- Link between shoulder and elbow of an 8 kg palletizing arm. Datum: shoulder axis, X to the elbow at X 620, Z toward the levelling rods.
- Shoulder reducer disc: 135 mm, face at Z 33, six M14 at (±30, ±40), (0, ±43); 1,029 N m peak. Two 4 mm steel plates, three holes each, go under the heads. An M12 plug at the disc's centre, reached from the front, closes its grease port.
- Elbow reducer disc: 105 mm, face at Z 32, six M10 at (±20.5, ±29.5), (0, ±32) about the elbow; 412 N m peak. The same screws hold a 98 mm shaft flange, seated at Z 56 on the other side.
- Rubber stop blocks on the -Z side: radius 110 at -4° at the shoulder, backed at -15°; radii 97.5 and 81 either side of 113° at the elbow, up to 16 kN. A turret block at radius 114 is struck directly, with 350 J and up to 24 kN.
- 8 mm setting pins: radius 119 at -22°; elbow radius 93 at -132°.
- Rod ends begin at Z 105, the screw heads on their pins at Z 95.5. These heads pass over the arm when a shoulder stop is squeezed.
- Sideways pushes at the tool twist the arm. 300 a year.

Weight here hangs on the shoulder, so the arm is A356, sand-cast flat and heat treated, with all milling from its two faces.

Twist sets the section. The arm is 60 mm thick with a 60 mm wide slot down the middle, and each side of the slot is a closed box with 6 mm front and back walls. Each box has J = 4A²/∮(ds/t), about 370,000 mm⁴. The same walls cut open give about 25,000, so two cores are worth having. Each core stands on three prints through the back. Two bridges tie the sides together.

An M14 head bears on only 158 mm². At 80 kN of preload that is 500 MPa, which would crush the aluminium. The steel plates, let into milled pockets, spread it. Through 4 mm of steel it widens at about 45°, to a 29 mm circle under each head, so the aluminium bears 170 to 180 MPa. That is just under the yield point of heat-treated A356, about 200 MPa.

Wedge-shaped lugs on the back hold the stop blocks, so the casting and not the screws takes the blow. The front ends at Z 90, 15 mm clear of the rod ends and 5.5 mm clear of the screw heads on their pins.

The part in build123d (millimetres):

```python
"""Lower arm."""

import functools
import math
from collections import namedtuple
from build123d import *

ARM_LENGTH, ARM_ANGLE = 620, 93
FOREARM_ANGLE = -1
DRAFT, STOCK = 1.5, 3
LEAD = 0.6
PITCH = {3: 0.5, 4: 0.7, 5: 0.8, 6: 1, 8: 1.25, 10: 1.5, 12: 1.75, 14: 2, 16: 1.5, 20: 1.5, 25: 1.5}
CLEARANCE = {3: 3.4, 4: 4.5, 5: 5.5, 6: 6.6, 8: 9, 10: 11, 14: 15.5}
DRILL_POINT = 140
Reducer = namedtuple("Reducer", "flange_d body_d spigot_d carrier_d case_from flange_from flange_to case_to length case_pcd case_screw "
                                "carrier_screw carrier_depth carrier_spots stem_d hub_d seal_d face_ring pilot floor motor_face")
RV40E = Reducer(190, 160, 160, 135, 7, 31, 55, 74, 76, 175, 8, 14, 23, ((30, 40), (0, 43)), 26, 35, 50, 50, 5, 77, 99)
RV20E = Reducer(145, 122, 124, 105, 6, 27, 49, 63, 65, 134, 6, 10, 18, ((20.5, 29.5), (0, 32)), 21, 30, 42, 36, 4, 66, 82)
Stop = namedtuple("Stop", "radius lead lug length width height screw")
J2_STOP, J3_STOP = Stop(110, -22, 7, 44, 27, 25, 5), Stop(81, 113, 7, 28, 15, 25, 4)  # 180 J and 50 J
J2_FORWARD_STOP = Stop(114, J2_STOP.lead, 28, 60, 34, 38, 6)
J3_SHUT_STOP = Stop(97.5, J3_STOP.lead, 25, 24, 48, 27, J3_STOP.screw)
BLOCK_SCREW = 8
LOCK_PIN = 8


def polar(radius, angle, about=(0, 0)):
    return about[0] + radius * math.cos(math.radians(angle)), about[1] + radius * math.sin(math.radians(angle))


def corners(x, y, about=(0, 0)):
    return [(about[0] + i * x, about[1] + j * y) for i, j in ((1, 1), (-1, 1), (-1, -1), (1, -1))]


def carrier_spots(reducer, about=(0, 0)):
    """The two groups of three screws in a reducer's carrier."""
    outer, middle = reducer.carrier_spots
    return corners(*outer, about) + [(about[0], about[1] + side * middle[1]) for side in (1, -1)]


def belt_path(circles):
    """A closed outline laid anticlockwise round circles (x, y, radius, bow). bow is the radius of the run to the next circle: hollow if positive,
    bulging if negative, straight if left off. A negative radius is an inside corner. Gives (start, end, centre, radius) of each line and arc;
    an arc's radius is positive if it turns left."""
    runs = []
    for (x0, y0, r0, *bow), (x1, y1, r1, *_) in zip(circles, [*circles[1:], circles[0]]):
        a, b = complex(x0, y0), complex(x1, y1)
        span, along = abs(b - a), (b - a) / abs(b - a)
        if bow and bow[0]:
            bow = bow[0]
            forward = ((bow + r0) ** 2 - (bow + r1) ** 2 + span ** 2) / (2 * span)
            centre = a + along * complex(forward, -math.copysign(math.sqrt((bow + r0) ** 2 - forward ** 2), bow))
            runs.append((a + (centre - a) * r0 / (bow + r0), b + (centre - b) * r1 / (bow + r1), centre, -bow))
        else:
            out = along * complex((r0 - r1) / span, -math.sqrt(1 - ((r0 - r1) / span) ** 2))
            runs.append((a + out * r0, b + out * r1, None, 0))
    path = []
    for (x, y, r, *_), before, run in zip(circles, [runs[-1], *runs], runs):
        path += [(before[1], run[0], complex(x, y), r), run]
    return path


def belt(circles):
    with BuildSketch() as sketch:
        with BuildLine():
            for start, end, centre, radius in belt_path(circles):
                if centre is None:
                    Line((start.real, start.imag), (end.real, end.imag))
                else:
                    middle = centre - 1j * radius * (end - start) / abs(end - start)
                    ThreePointArc(*[(p.real, p.imag) for p in (start, middle, end)])
        make_face()
    return sketch.sketch


def inset(circles, by):
    return [(x, y, r - by, *[bow + by if bow else 0 for bow in rest]) for x, y, r, *rest in circles]


def flipped(circles):
    """The same outline on the other side of the X axis."""
    bows = [c[3] if len(c) > 3 else 0 for c in circles]
    return [(circles[k][0], -circles[k][1], circles[k][2], bows[k - 1]) for k in reversed(range(len(circles)))]


def swung(circles, angle, about=(0, 0)):
    """An outline, or spots, turned by an angle and set at about."""
    return [(*polar(y, angle + 90, polar(x, angle, about)), *rest) for x, y, *rest in circles]


def disc(radius, at=(0, 0)):
    with BuildSketch() as sketch:
        with Locations(at):
            Circle(radius)
    return sketch.sketch


def drafted(sketch, root, tip, edge=0, draft=DRAFT):
    """A prism that narrows from the level root to the level tip, where its edge is rounded: a boss or, taken away, a pocket."""
    with BuildPart() as prism:
        face = sketch.face()
        extrude(face if face.normal_at().Z > 0 else -face, amount=abs(tip - root), taper=draft)
        if edge:
            fillet(prism.faces().filter_by(Plane.XY).sort_by(Axis.Z)[-1].edges(), edge)
        if tip < root:
            mirror(about=Plane.XY, mode=Mode.REPLACE)
    return prism.part.moved(Pos(0, 0, root))


def slab(sketch, back, parting, front, edge=0, draft=DRAFT):
    """A plate with draft both ways from its parting."""
    return [drafted(sketch, parting, level, edge, draft) for level in (back, front)]


def window(sketch, back, parting, front):
    """The two halves of a cast opening, narrowest at the parting."""
    reach = max(parting - back, front - parting)
    return [drafted(sketch, parting + side * reach, parting) for side in (-1, 1)]


def turned(points, axis=Axis.Z, rounded=()):
    """A solid of revolution from (radius, height) points; rounded lists (point, radius) of its blended corners."""
    with BuildPart() as solid:
        with BuildSketch(Plane.XZ if axis == Axis.Z else Plane.XY) as section:
            Polygon(*points, align=None)
            for point, radius in rounded:
                fillet(min(section.vertices(), key=lambda v: math.dist((v.X, v.Y), point)), radius)
        revolve(axis=axis)
    return solid.part


def rims(part, level):
    """The edges of the pockets and windows in the flat faces at a level."""
    return [edge for face in part.faces().filter_by(Plane.XY) if abs(face.center().Z - level) < 0.01 for wire in face.inner_wires() for edge in wire.edges()]


Bore = namedtuple("Bore", "way level spots d depth lead over inner", defaults=(0, 0, 0))
Hole = namedtuple("Hole", "way level spots d depth blind", defaults=(False,))
Tapped = namedtuple("Tapped", "way level spots d depth through", defaults=(False,))
Pocket = namedtuple("Pocket", "way level outline depth over", defaults=(0,))
WAYS = {"+X": (1, 0, 0), "-X": (-1, 0, 0), "+Y": (0, 1, 0), "-Y": (0, -1, 0), "+Z": (0, 0, 1), "-Z": (0, 0, -1)}


def point(way, level, spot):
    k = "XYZ".index(way[1])
    return Vector(*spot[:k], level, *spot[k:])


def places(way, level, spots):
    return [Location(Plane(point(way, level, spot), (0, 1, 0) if way[1] == "X" else (1, 0, 0), WAYS[way])) for spot in spots]


def facing(way, level, spots, d, inner=0, over=STOCK + 2):
    return Bore(way, level, spots, d, 0, 0, over, inner)


def drilled_depth(hole):
    """How deep the tap drill's full diameter goes."""
    return hole.depth + (0 if hole.through else 2 * PITCH[hole.d])


def cutter(feature):
    """What a round feature takes away, with its face at z = 0."""
    r, depth = feature.d / 2, feature.depth
    tip = lambda radius: radius / math.tan(math.radians(DRILL_POINT / 2))
    if isinstance(feature, Bore):
        lead, inner = feature.lead, feature.inner / 2
        mouth = [(r, -lead), (r + lead, 0), (inner, 0)] if lead else [(r, feature.over), (inner, feature.over)]
        return turned([(inner, -depth), (r, -depth), *mouth])
    if isinstance(feature, Hole):
        return turned([(0, -depth - tip(r) * feature.blind), (r, -depth), (r, 0), (0, 0)])
    if feature.through:
        return turned([(0, -depth), (r, -depth), (r, 0), (0, 0)])
    core, drilled = r - PITCH[feature.d] / 2, drilled_depth(feature)
    return turned([(0, -drilled - tip(core)), (core, -drilled), (core, -depth), (r, -depth), (r, 0), (0, 0)])


def machine(*features):
    """Cuts the features of one set-up from the piece that is being built."""
    tools = []
    for feature in features:
        if isinstance(feature, Pocket):
            plane = {"X": Plane.YZ.offset(feature.level), "Y": Plane.XZ.offset(-feature.level), "Z": Plane.XY.offset(feature.level)}[feature.way[1]]
            out = Vector(WAYS[feature.way])
            floor = (plane * belt(feature.outline)).moved(Pos(out * -feature.depth))
            tools.append(extrude(floor, amount=feature.depth + feature.over, dir=out, mode=Mode.PRIVATE))
        else:
            tool = cutter(feature)
            tools += [tool.moved(place) for place in places(feature.way, feature.level, feature.spots)]
    add(tools, mode=Mode.SUBTRACT)


def block_angle(stop, side):
    """From the middle of a stop's lug to the middle of its block on one side."""
    return side * (stop.lug + math.degrees(math.atan(stop.length / 2 / stop.radius)))


def block_screws(stop, centre, sides=(1, -1)):
    return [swung([(stop.radius, side * (BLOCK_SCREW - stop.length / 2))], stop.lead + block_angle(stop, side), centre)[0] for side in sides]


def stop_lug(back, forward, centre, outer, bows=(0, 0)):
    """The wedge between a joint's two blocks. outer: the radius that it reaches at each. bows: of its outer and its inner edge."""
    corner = lambda stop, side, x, bow=0: swung([(x, -side * (stop.length / 2 + 2), 3, bow)], stop.lead + block_angle(stop, side), centre)[0]
    inner = lambda stop: stop.radius - stop.width / 2 + 2
    return [corner(forward, -1, inner(forward)), corner(forward, -1, outer[1] - 3, bows[0]), corner(back, 1, outer[0] - 3), corner(back, 1, inner(back), bows[1])]


DRAIN_PLUG = 12
J2_CARRIER = 33
J2_ZERO_RADIUS = 119
J2_BLOCK_SEAT = -10
J2_LUG_RADIUS = 131
ARM_TOP = (ARM_LENGTH, 0)
ARM_OUTLINE = [(0, 0, 101, 3300), (*ARM_TOP, 84, 3300)]
ARM_SEAT, ARM_BACK, ARM_PARTING, ARM_FRONT, ARM_WALL = 28, 30, 60, 90, 6
HUB_DISH, HUB_DISH_FLOOR, TOP_DISH, TOP_DISH_FLOOR = 89, 68, 74, 70
ARM_POCKET, ARM_POCKET_FLOOR = [(112, 60.5, 21), (526, 54.5, 16, 3310)], 72
ARM_HOLLOW, ARM_PRINTS = [(150, 57.5, 18.5), (522, 53.5, 15.5, 3310)], [(165, 57), (325, 53), (485, 53)]  # each side of the slot is a closed box, against twisting
ARM_SLOT = [(138, 0, 30), (502, 0, 30)]
BRIDGES, BRIDGE_HALF = (243, 397), 11
LOAD_PLATE = [(-34, 36, 11.5), (34, 36, 11.5, -54.5)]
LOAD_PLATE_SEAT = 65
J3_CARRIER, STUB_FLANGE_D, STUB_SEAT = 32, 98, 56
J3_ZERO_RADIUS, J3_ZERO_ANGLE = 93, -38  # about the elbow; the angle counts from the middle line of the forearm, the next link
J2_LUG_TIP, J3_LUG_TIP = J2_BLOCK_SEAT + 3, ARM_BACK - J3_SHUT_STOP.height
J3_LUG_RADII = [stop.radius + stop.width / 2 for stop in (J3_SHUT_STOP, J3_STOP)]
ARM_HUB_FACE = facing("-Z", ARM_SEAT, [(0, 0)], 2 * HUB_DISH + 4, RV40E.carrier_d - 12)
ARM_TOP_FACE = facing("-Z", ARM_SEAT, [ARM_TOP], 2 * TOP_DISH, RV20E.carrier_d - 12)
ARM_HUB_PILOT = Bore("-Z", ARM_SEAT, [(0, 0)], RV40E.carrier_d, RV40E.pilot, LEAD)
ARM_TOP_PILOT = Bore("-Z", ARM_SEAT, [ARM_TOP], RV20E.carrier_d, RV20E.pilot, LEAD)
ARM_HUB_HOLES = Hole("-Z", J2_CARRIER, carrier_spots(RV40E), CLEARANCE[14], HUB_DISH_FLOOR - J2_CARRIER)
ARM_TOP_HOLES = Hole("-Z", J3_CARRIER, carrier_spots(RV20E, ARM_TOP), CLEARANCE[10], ARM_PARTING + 1 - J3_CARRIER)
ARM_BLOCK_TAPS = [Tapped("-Z", ARM_BACK, spots, stop.screw, 12)
                  for stop, spots in ((J2_STOP, block_screws(J2_STOP, (0, 0), [1])), (J3_STOP, block_screws(J3_SHUT_STOP, ARM_TOP, [1]) + block_screws(J3_STOP, ARM_TOP, [-1])))]
ARM_ZERO_HOLES = [Hole("-Z", level, [spot], LOCK_PIN, 14, True)
                  for level, spot in ((J2_LUG_TIP, polar(J2_ZERO_RADIUS, J2_STOP.lead)), (ARM_BACK, polar(J3_ZERO_RADIUS, J3_ZERO_ANGLE + FOREARM_ANGLE - ARM_ANGLE, ARM_TOP)))]
ARM_PLATE_SEATS = [Pocket("+Z", HUB_DISH_FLOOR, inset(outline, -0.5), HUB_DISH_FLOOR - LOAD_PLATE_SEAT, 1) for outline in (LOAD_PLATE, flipped(LOAD_PLATE))]
ARM_STUB_PILOT = Bore("+Z", TOP_DISH_FLOOR, [ARM_TOP], STUB_FLANGE_D, TOP_DISH_FLOOR - STUB_SEAT, LEAD)
ARM_GREASE_PORT = Tapped("-Z", J2_CARRIER, [(0, 0)], DRAIN_PLUG, HUB_DISH_FLOOR - J2_CARRIER, True)


@functools.cache
def lower_arm_outside():
    with BuildPart() as arm:
        add(slab(belt(ARM_OUTLINE), ARM_BACK, ARM_PARTING, ARM_FRONT, 2.5))
        # dished hubs, the two channels in the face and the long slot between them
        add(drafted(disc(HUB_DISH), ARM_FRONT + 1, HUB_DISH_FLOOR, 6, 5), mode=Mode.SUBTRACT)
        add(drafted(disc(TOP_DISH, ARM_TOP), ARM_FRONT + 1, TOP_DISH_FLOOR, 5, 5), mode=Mode.SUBTRACT)
        add([drafted(belt(side), ARM_FRONT + 1, ARM_POCKET_FLOOR, 7, 3) for side in (ARM_POCKET, flipped(ARM_POCKET))], mode=Mode.SUBTRACT)
        add(window(belt(ARM_SLOT), ARM_BACK - 1, ARM_PARTING, ARM_FRONT + 1), mode=Mode.SUBTRACT)
        fillet(rims(arm.part, ARM_FRONT) + rims(arm.part, ARM_BACK), 2.5)
        # two bridges across the slot, each with an eye-shaped dimple
        for x in BRIDGES:
            add(slab(belt([(x + 19, 30, 5), (x - 19, 30, 5, -72), (x - 19, -30, 5), (x + 19, -30, 5, -72)]), ARM_PARTING - BRIDGE_HALF, ARM_PARTING, ARM_PARTING + BRIDGE_HALF, 3))
            eye = belt([(x, -19, 6, -30), (x, 19, 6, -30)])
            add([drafted(eye, ARM_PARTING + side * (BRIDGE_HALF + 1), ARM_PARTING + side * (BRIDGE_HALF - 4), 2.5, 10) for side in (1, -1)], mode=Mode.SUBTRACT)
        # raised seats for the carriers, the lugs of the two stops, and the recess for the stub shaft
        for centre, radius, reducer in (((0, 0), HUB_DISH, RV40E), (ARM_TOP, TOP_DISH - 4, RV20E)):
            add(drafted(disc(radius, centre), ARM_BACK + 1, ARM_SEAT - STOCK, 1, 10))
            add(drafted(disc(reducer.carrier_d / 2 - STOCK, centre), ARM_SEAT - STOCK - 1, ARM_SEAT + reducer.pilot - STOCK, 2), mode=Mode.SUBTRACT)
        add(drafted(belt(stop_lug(J2_STOP, J2_FORWARD_STOP, (0, 0), [J2_LUG_RADIUS - 1] * 2, (-2 * J2_LUG_RADIUS, RV40E.flange_d / 2))), ARM_PARTING, J2_LUG_TIP, 1, 1.1))
        add(drafted(belt(stop_lug(J3_SHUT_STOP, J3_STOP, ARM_TOP, J3_LUG_RADII, (0, RV20E.flange_d / 2))), ARM_PARTING, J3_LUG_TIP, 1, 1.1))
        add(drafted(belt([(*spot, 7) for spot in ARM_BLOCK_TAPS[1].spots]), ARM_PARTING, ARM_BACK, draft=1.1))
        add(drafted(disc(STUB_FLANGE_D / 2 - STOCK, ARM_TOP), TOP_DISH_FLOOR + 1, ARM_PARTING + 1, 2), mode=Mode.SUBTRACT)
    return arm.part


@functools.cache
def lower_arm_core(side):
    """The inside of one of the two boxes, which stands on three prints through the arm's back."""
    with BuildPart() as core:
        add(slab(belt(ARM_HOLLOW if side > 0 else flipped(ARM_HOLLOW)), ARM_BACK + ARM_WALL, ARM_PARTING, ARM_POCKET_FLOOR - ARM_WALL, 4))
        add([drafted(disc(11, (x, side * y)), ARM_BACK + ARM_WALL + 2, ARM_BACK - 20, draft=3) for x, y in ARM_PRINTS])
    return core.part


with BuildPart() as arm:
    add(lower_arm_outside())
    add([lower_arm_core(side) for side in (1, -1)], mode=Mode.SUBTRACT)
    machine(ARM_HUB_FACE, ARM_TOP_FACE, ARM_HUB_PILOT, ARM_TOP_PILOT, ARM_HUB_HOLES, ARM_TOP_HOLES, *ARM_BLOCK_TAPS, *ARM_ZERO_HOLES, ARM_GREASE_PORT)
    machine(*ARM_PLATE_SEATS, ARM_STUB_PILOT)

result = arm.part
```
